Upper housing of a toy floor cleaner; a child leans on it with 45 N. 100,000 a year. Datum: body centre at floor level, x forward, mm.

- Base: joint at z 26.5, radius 85; lip 1.8 high, radii 83 to 83.95; seven 2.4 air notches a side, every 4.75° about 86.5° from the front; six towers bored 2.9, seats at z 35, at (46.5, ±56), (−24, ±72), (−68, ±35).
- Dust cup: lid radius 41 about x 54; side wings, tops at z 35.5, slide under the wall.
- Corner pieces: joint planes through (52.7, ±42), turned 11.5°; their tabs, 8.4 wide, form the front two seats.
- Button at x −13.5: 20.5 across, flange 23.6 up to z 46.2, travel 2.5 down.
- Light strip at x −45.5: 37 × 3.4, ears with 2.15 holes at y ±5.5, undersides at z 45.2.
- Fan housing: top at z 49.5, 48 from the centre; its port frame, 28 wide about y 0, faces the cup at x 10.9 and reaches z 37.5.

The fan housing sets the roof. Crowned at radius 530 from z = 54, with a 1.6 mm wall, its inside lies at 54 − 48²/1060 − 1.6 = 50.2 mm there, clear of 49.5.

I mould it in ABS with a straight upward pull. Air notches, the rebate for the lip, the ways of the cup's wings and the port window all open at the seam, so the tool needs no slide.

Six bosses hang from the roof to z = 35, with 2.1 mm pilots for thread-forming screws from below. The button runs in a sleeve of about 21 mm bore that ends at z = 46.5, so the flange stops under it and the button cannot be pulled out. Two 2 mm pegs pass through the strip's ears and are staked over, which saves screws.

A sloping-sided trough runs from the button to the back edge, and a fine groove crosses the top. The 45 N on the roof is still to be tested.

The model, in FreeCAD:

```python
"""Top shell."""

import FreeCAD as App
import Part
from FreeCAD import Vector
from math import cos, hypot, radians, sin, sqrt, tan

WALL = 1.6  # shells and lid
DRAFT = 1
RIB_DRAFT = 0.6
PLAY = 0.2  # between mouldings that slip into each other
LEAD_IN = 0.3
BODY_R = 85
SEAM_Z = 26.5  # where top shell and base meet
CROWN_Z, CROWN_R = 54, 530
RIM_R = 82  # upper edge of the rim's chamfer
SHOULDER_R, SHOULDER_Z = 84.5, 44.8  # its lower edge
FOOT_R = 84
LIP_H, LIP_T = 1.8, 0.95
VENTS, VENT_PITCH, VENT_MIDDLE = 7, 4.75, 86.5  # degrees from the front
VENT_W, VENT_Z = 2.4, (15, 33)
SCORE_X, SCORE_R, SCORE_W, SCORE_DEPTH = 19.5, 46.8, 0.7, 0.35  # fine groove across the top
TROUGH_Z, TROUGH_R = 50.6, 500  # its floor is an arc that falls to the back
TROUGH_HALF, TROUGH_TILT, TROUGH_SLOPE, TROUGH_BLEND, TROUGH_FOOT = 11.4, 5, 42, 2, 1.6
SCOOP_HALF, SCOOP_R, SCOOP_Z, SCOOP_SLOPE = 17, 74, 44, 70  # the rim dips where the trough runs out
BUTTON_X = -13.5
BUTTON_R = 10.2
SLEEVE_Z = 46.5
BUTTON_FLANGE_R = 11.8
STRIP_X = -45.5
STRIP_L = 37
STRIP_W = 3.4
STRIP_PEG_Y, STRIP_PEG_D, STRIP_EAR_Z = 5.5, 2, 45.2
STAKE_H, STAKE_SPREAD = 0.8, 1.6  # a staked head's height, and its diameter over the peg's
GRILLE_X, GRILLE_L, GRILLE_W, GRILLE_PITCH = -76.5, 6, 1.8, 4.5
CUP_X, BAY_R, BAY_CHAMFER = 54, 41.6, 1.8
JOINT_X, JOINT_Y, JOINT_ANGLE = 52.7, 42, 11.5  # plane on which a corner meets the shells
CORNER_TAB_Z, CORNER_TAB_T, CORNER_TAB_W = 33, 2, 8
CUP_TOP = 35.5
WAY_ANGLES = (95, 135)
WAY_LEAD = 0.6
PORT_X, PORT_HALF, PORT_Z, PORT_RIM = 13, 11, (26, 34.5), 3
PILOT_D = 2.1
BOSS_D = 5.6
CASE_SCREWS = [(x, side * y) for x, y in ((46.5, 56), (-24, 72), (-68, 35)) for side in (1, -1)]
TOWER_Z = CORNER_TAB_Z + CORNER_TAB_T
ORIGIN, UP = Vector(0, 0, 0), Vector(0, 0, 1)


def lean(height, draft=DRAFT):
    return abs(height) * tan(radians(draft))


def crown(r):
    return CROWN_Z - CROWN_R + sqrt(CROWN_R**2 - r**2)


def middle(edge):
    return edge.valueAt((edge.FirstParameter + edge.LastParameter) / 2)


def lies_on(edge, height):
    """Whether an edge runs on a round face whose height is given for each radius."""
    p = middle(edge)
    return abs(p.z - height(hypot(p.x, p.y))) < 0.01


def drafted(points, z0, z1, draft=DRAFT):
    """A prism on a convex, counterclockwise outline at z0, drawn in toward z1."""
    inset = lean(z1 - z0, draft)
    corners = [Vector(x, y, 0) for x, y in points]
    first, last = [], []
    for i, p in enumerate(corners):
        before = (p - corners[i - 1]).normalize()
        after = (corners[(i + 1) % len(corners)] - p).normalize()
        first.append(p + Vector(0, 0, z0))
        last.append(p + (after - before) * (inset / before.cross(after).z) + Vector(0, 0, z1))
    return Part.makeLoft([Part.makePolygon(w + [w[0]]) for w in (first, last)], True, True)


def block(x0, x1, y0, y1, z0, z1, draft=DRAFT):
    return drafted([(x0, y0), (x1, y0), (x1, y1), (x0, y1)], z0, z1, draft)


def slot(x, y, length, width, z0, z1):
    """Round-ended, along x."""
    r, h = width / 2, (length - width) / 2
    a, b = Vector(x - h, y - r, z0), Vector(x + h, y - r, z0)
    c, d = Vector(x + h, y + r, z0), Vector(x - h, y + r, z0)
    plan = Part.Wire([
        Part.makeLine(a, b),
        Part.Arc(b, Vector(x + h + r, y, z0), c).toShape(),
        Part.makeLine(c, d),
        Part.Arc(d, Vector(x - h - r, y, z0), a).toShape(),
    ])
    return Part.Face(plan).extrude(Vector(0, 0, z1 - z0))


def turned(*points, at=(0, 0)):
    """A section (r, z) revolved about an upright axis."""
    section = [Vector(r, 0, z) for r, z in points]
    face = Part.Face(Part.makePolygon(section + [section[0]]))
    return face.revolve(ORIGIN, UP, 360).translated(Vector(at[0], at[1], 0))


def pillar(at, d, z0, z1, draft=DRAFT):
    return turned((0, z0), (d / 2, z0), (d / 2 - lean(z1 - z0, draft), z1), (0, z1), at=at)


def pilot(at, z0, z1):
    """The drafted hole that a thread-forming screw enters at z0."""
    way, taper = 1 if z1 > z0 else -1, lean(z1 - z0, RIB_DRAFT) / 2
    return turned((0, z0), (PILOT_D / 2 + LEAD_IN, z0), (PILOT_D / 2 + taper, z0 + way * LEAD_IN), (PILOT_D / 2 - taper, z1), (0, z1), at=at)


def peg(at, d, root, face, staked):
    """Passes through a piece whose far face is at face; staking spreads the rest of it into a head."""
    way = 1 if face > root else -1
    if not staked:
        return pillar(at, d, root, face + way * STAKE_H * STAKE_SPREAD**2, 0)
    head, top = d * STAKE_SPREAD / 2, face + way * STAKE_H
    return turned((0, root), (d / 2, root), (d / 2, face), (head, face), (head, top), (0, top), at=at)


def both_sides(*features):
    return [*features, *(f.mirror(ORIGIN, Vector(0, 1, 0)) for f in features)]


def inward(v):
    """Unit vector to the right of v in the XZ plane."""
    return Vector(v.z, 0, -v.x).normalize()


def arc(a, b, centre):
    r = (a - centre).Length
    return Part.Arc(a, centre + ((a + b) * 0.5 - centre).normalize() * r, b).toShape()


def drum(inset=0):
    """The body's round form, inset from its outside."""
    rim, radius, r = RIM_R - 0.4 * inset, CROWN_R - inset, 2 - inset / 2
    top = Vector(0, 0, CROWN_Z - inset)
    edge = Vector(rim, 0, crown(rim) - inset)
    shoulder = Vector(SHOULDER_R - 1.06 * inset, 0, SHOULDER_Z - 0.4 * inset)
    seam = Vector(BODY_R - 1.25 * inset, 0, SEAM_Z)
    chord = edge - top
    centre = top + chord * 0.5 + inward(chord) * sqrt(radius**2 - (chord.Length / 2)**2)

    # rounding between the crown and the rim's chamfer
    along = (shoulder - edge).normalize()
    start = edge + inward(along) * r - centre
    b = start.dot(along)
    t = -b - sqrt(b**2 - start.dot(start) + (radius - r)**2)
    c1 = centre + start + along * t
    a1, b1 = centre + (c1 - centre).normalize() * radius, edge + along * t

    # rounding between the chamfer and the side
    down = (seam - shoulder).normalize()
    t = r * tan(along.getAngle(down) / 2)
    a2, b2 = shoulder - along * t, shoulder + down * t
    c2 = a2 + inward(along) * r

    rest = Part.makePolygon([b2, seam, Vector(FOOT_R - inset - 0.25, 0, 0), ORIGIN, top])
    section = Part.Wire([arc(top, a1, centre), arc(a1, b1, c1), Part.makeLine(b1, a2), arc(a2, b2, c2), *rest.Edges])
    return Part.Face(section).revolve(ORIGIN, UP, 360)


def front_cut(inset, z0, z1, r):
    """What the cup bay and the two corners take from a shell, opening upward from z0."""
    grow, reach = lean(z1 - z0, RIB_DRAFT), 50
    x = JOINT_X - inset - grow
    dx, dy = sin(radians(JOINT_ANGLE)), cos(radians(JOINT_ANGLE))
    inner, outer = (x - 10 * dx, JOINT_Y - 10 * dy), (x + reach * dx, JOINT_Y + reach * dy)
    plan = [(inner[0], -inner[1]), (outer[0], -outer[1]), (120, -outer[1]), (120, outer[1]), outer, inner]
    return [drafted(plan, z1, z0, RIB_DRAFT), pillar((CUP_X, 0), 2 * (r + inset + grow), z1, z0, RIB_DRAFT)]


def under_trough(inset):
    return Part.makeCylinder(TROUGH_R - inset, 60, Vector(0, -30, TROUGH_Z - TROUGH_R), Vector(0, 1, 0))


def trough(inset=0):
    high, low = 8, -3
    half = TROUGH_HALF + inset / cos(radians(TROUGH_SLOPE)) + lean(high, TROUGH_SLOPE)
    foot = half - lean(high - low, TROUGH_SLOPE)
    section = [Vector(0, -half, high), Vector(0, -foot, low), Vector(0, foot, low), Vector(0, half, high)]
    form = Part.Face(Part.makePolygon(section + [section[0]])).extrude(Vector(-BODY_R, 0, 0))
    round_end = Part.makeCone(foot, half, high - low, Vector(0, 0, low), UP, 180).rotated(ORIGIN, UP, -90)
    form = form.fuse(round_end).removeSplitter()
    form.Placement = App.Placement(
        Vector(BUTTON_X, 0, TROUGH_Z - BUTTON_X**2 / (2 * TROUGH_R)),
        App.Rotation(Vector(0, 1, 0), -TROUGH_TILT),
    )
    form = form.cut(under_trough(inset))
    if not inset:
        form = form.cut(Part.makeBox(60, 80, 80, Vector(-BODY_R - 62, -40, 10)))
        floor = [f for f in form.Faces if isinstance(f.Surface, Part.Cylinder)][0]
        form = form.makeFillet(TROUGH_FOOT, [e for e in floor.Edges if middle(e).x > -BODY_R])
    return form


def scoop(inset=0):
    top, low = crown(SCOOP_R) - 1.1 * inset, SCOOP_Z - 1.1 * inset
    slope, half = (top - low) / (BODY_R - 1 - SCOOP_R), SCOOP_HALF + inset / 2 + lean(10, SCOOP_SLOPE)
    form = turned((SCOOP_R - 2, top + 2 * slope), (BODY_R + 1, low - 2 * slope), (BODY_R + 1, CROWN_Z), (SCOOP_R - 2, CROWN_Z))
    return form.common(block(-BODY_R - 50, -20, -half, half, low + 10, low - 2, SCOOP_SLOPE))


def top_room(inset=WALL):
    return drum(inset).cut(top_front(inset)).cut([trough(inset), scoop(inset)])


def top_front(inset):
    """The bay's wall and the corners' seats from inside the top shell, with the same draft as their outside."""
    return front_cut(inset, SEAM_Z - 5, CROWN_Z + 1, BAY_R)


def vents(end):
    """Notches from the seam up to z = end, on both sides."""
    tip, start = end - VENT_W / 2, SEAM_Z - (LIP_H + 0.5)
    half, x = VENT_W / 2 - 0.08, FOOT_R - 3
    wide = half + lean(tip - start, 0.8)
    side = [Vector(x, -wide, start), Vector(x, wide, start), Vector(x, half, end), Vector(x, -half, end)]
    notch = Part.Face(Part.makePolygon(side + [side[0]])).extrude(Vector(5, 0, 0))
    notch = notch.makeFillet(half - 0.1, [e for e in notch.Edges if e.BoundBox.ZMin > end - 0.01 and e.BoundBox.XLength > 1])
    return [notch.rotated(ORIGIN, UP, side * (VENT_MIDDLE + (k - (VENTS - 1) / 2) * VENT_PITCH)) for side in (1, -1) for k in range(VENTS)]


def lip(play):
    """The base's lip, which stands in a rebate of the top shell."""
    r, top = BODY_R - 1.25 * WALL, SEAM_Z + LIP_H + 2 * play
    ring = turned((r - 5 * play, SEAM_Z - play), (r + LIP_T + play, SEAM_Z - play), (r + LIP_T + play - 0.03, top), (r - 5 * play, top))
    return ring.cut(Part.makeBox(50, 180, 10, Vector(JOINT_X - 2 + 5 * play, -90, 20)))


def port_window(end):
    return block(PORT_X - 4, PORT_X + 4, -PORT_HALF - PORT_RIM - 0.5, PORT_HALF + PORT_RIM + 0.5, SEAM_Z - 1, end)


def bay_sector(first, last, z0, z1):
    """A slice of the cup bay between two angles from the front."""
    rays = [(1.4 * BAY_R * cos(radians(a)), 1.4 * BAY_R * sin(radians(a))) for a in (first, last)]
    return drafted([(0, 0), *rays], z0, z1).translated(Vector(CUP_X, 0, 0))


def guide_way():
    """The wall's lower edge holds a wing of the cup down; it is chamfered toward the bay."""
    top, land = CUP_TOP + PLAY, BAY_R + 0.1 + WAY_LEAD
    way = turned((land - 3, SEAM_Z - 1), (land + 4, SEAM_Z - 1), (land + 4, top), (land, top), (land - 3, top + 3), at=(CUP_X, 0))
    return way.common(bay_sector(*WAY_ANGLES, SEAM_Z - 2, top + 4))


def top_notches():
    """Open to the seam: vents, rebate, port, and the ways of the cup's guides and the corners' tabs."""
    x, y = CASE_SCREWS[0]
    tab = block(x + 5, x + 12, y - CORNER_TAB_W / 2 - 0.4, y + CORNER_TAB_W / 2 + 0.4, SEAM_Z - 1, TOWER_Z + 0.1)
    return [*vents(VENT_Z[1]), lip(0.1), port_window(PORT_Z[1] + PORT_RIM + 0.3), *both_sides(guide_way(), tab)]


def button_bore():
    return pillar((BUTTON_X, 0), 2 * (BUTTON_R + PLAY + 0.15), SLEEVE_Z - 1, TROUGH_Z + 1, RIB_DRAFT)


def score():
    """The fine groove across the top and round the bay."""
    height = CROWN_Z + 1 - SHOULDER_Z
    areas = []
    for grow in (SCORE_W / 2, -SCORE_W / 2):
        half = RIM_R + 20 - grow
        disc = Part.makeCylinder(SCORE_R + grow, height, Vector(CUP_X, 0, SHOULDER_Z))
        areas.append(disc.fuse(Part.makeBox(100, 2 * half, height, Vector(SCORE_X - grow, -half, SHOULDER_Z))))
    groove = areas[0].cut(areas[1])
    groove = groove.common(Part.makeCylinder(RIM_R - 0.8, 60))
    return groove.cut(drum(SCORE_DEPTH))


staked = True  # the pegs as assembled; the mould makes them straight and longer, which False draws

shell = drum().cut(Part.makeBox(200, 200, SEAM_Z + 10, Vector(-100, -100, -10)))
shell = shell.cut(front_cut(0, SEAM_Z - 1, CROWN_Z + 1, BAY_R))

# upper edge of the cup bay
bay_edges = [
    e for e in shell.Edges
    if not e.Degenerated
    and middle(e).z > SHOULDER_Z + 4
    and hypot(middle(e).x - CUP_X, middle(e).y) < BAY_R + 0.5
]
shell = shell.makeChamfer(BAY_CHAMFER, bay_edges)

shell = shell.cut([trough(), scoop()])

# where trough and scoop meet the crown
blend_edges = [
    e for e in shell.Edges
    if not e.Degenerated
    and lies_on(e, crown)
    and abs(middle(e).y) < 2 * SCOOP_HALF
    and middle(e).x < 3
    and e.Length < BODY_R
]
shell = shell.makeFillet(TROUGH_BLEND, blend_edges)

shell = shell.cut([score(), top_room()])
shell = shell.fuse([pillar(at, BOSS_D + 0.3, crown(hypot(*at)) - WALL / 2, TOWER_Z, RIB_DRAFT) for at in CASE_SCREWS])
shell = shell.cut([pilot(at, TOWER_Z, crown(hypot(*at)) - WALL - 0.5) for at in CASE_SCREWS])
shell = shell.fuse(pillar((BUTTON_X, 0), 2 * (BUTTON_FLANGE_R + 0.1), TROUGH_Z - 1.1, SLEEVE_Z))  # sleeve that guides the button
shell = shell.fuse([peg((STRIP_X, side * STRIP_PEG_Y), STRIP_PEG_D, STRIP_EAR_Z + 2.5, STRIP_EAR_Z, staked) for side in (1, -1)])
shell = shell.cut([button_bore(), *top_notches()])

z0, z1 = SHOULDER_Z - 5, SHOULDER_Z + 10
openings = [slot(STRIP_X, 0, STRIP_L + PLAY, STRIP_W + PLAY, z0, z1)]
openings += [slot(GRILLE_X, k * GRILLE_PITCH, GRILLE_L, GRILLE_W, z0, z1) for k in (-1, 0, 1)]
shell = shell.cut(openings)

result = shell.removeSplitter()
Part.show(result)
```
